- A safety laser scanner looks out through a slot in the upright heel plate of a pallet truck. This part holds it there.
- Datum: the heel plate's inner face and the floor.
- The slot is 30 mm high, centred at 150 mm. The scan plane lies 67 mm above the scanner's mounting face and must stay level.
- Scanner: 0.3 kg, 60 × 60 mm base, axis 32 mm from the plate. It has two M5 threads, 10 deep, 40 mm apart and 8 mm beyond the axis. Its lead leaves the base 24 mm beyond the axis.
- Pallets strike the plate's other side; the scanner must not take the blow.
- The scanner's screws can only be reached from below.
- One per truck, 300 a year.

The scanner weighs 0.3 kg, so position matters more than strength. A flat 4 mm S235 plate, laser-cut and welded by one edge to the heel plate, is enough. A jig holds it level while it is welded.

Its top lies 83 mm above the floor, which puts the scan plane at 150, in the middle of the slot. At 64 × 64 mm it carries the whole base and keeps the scanner behind the plate that pallets hit.

Two 5.5 mm holes take M5 × 12 screws from below; 8 mm of each enters the scanner's 10 mm thread. A 14 mm notch for the lead is open at the free edge, so the lead slips in from the side and needn't be threaded through a hole.

The model, in CadQuery:

```python
"""Scanner shelf, drawn upside down: the origin is on the scanner's axis, in the face that carries it; x runs toward the heel plate and z down."""

import cadquery as cq

SIDES = (-1, 1)
CLEAR = {3: 3.4, 4: 4.5, 5: 5.5, 6: 6.6, 8: 9, 10: 11, 12: 13.5}  # ISO 273 medium
BOX_T = 8
HEEL_SCANNER_AT = (40, 83)
NICHE_T = 4
SCANNER_SCREWS = 40
SCANNER_SCREW_X = -8
SCANNER_LEAD_X = -24
SCANNER_LEAD_HOLE = 14

reach = HEEL_SCANNER_AT[0] - BOX_T
shelf = (
    cq.Workplane("XY")
    .box(2 * reach, 2 * reach, NICHE_T, centered=(True, True, False))
    .edges("|Z")
    .fillet(2)
    .faces(">Z")
    .workplane(origin=(0, 0, 0))
    .pushPoints([(SCANNER_SCREW_X, s * SCANNER_SCREWS / 2) for s in SIDES])
    .hole(CLEAR[5])
    .faces(">Z")
    .workplane(origin=(0, 0, 0))
    .pushPoints([(-reach, 0)])
    .slot2D(2 * (reach + SCANNER_LEAD_X) + SCANNER_LEAD_HOLE, SCANNER_LEAD_HOLE)
    .cutThruAll()
)

result = shelf
```
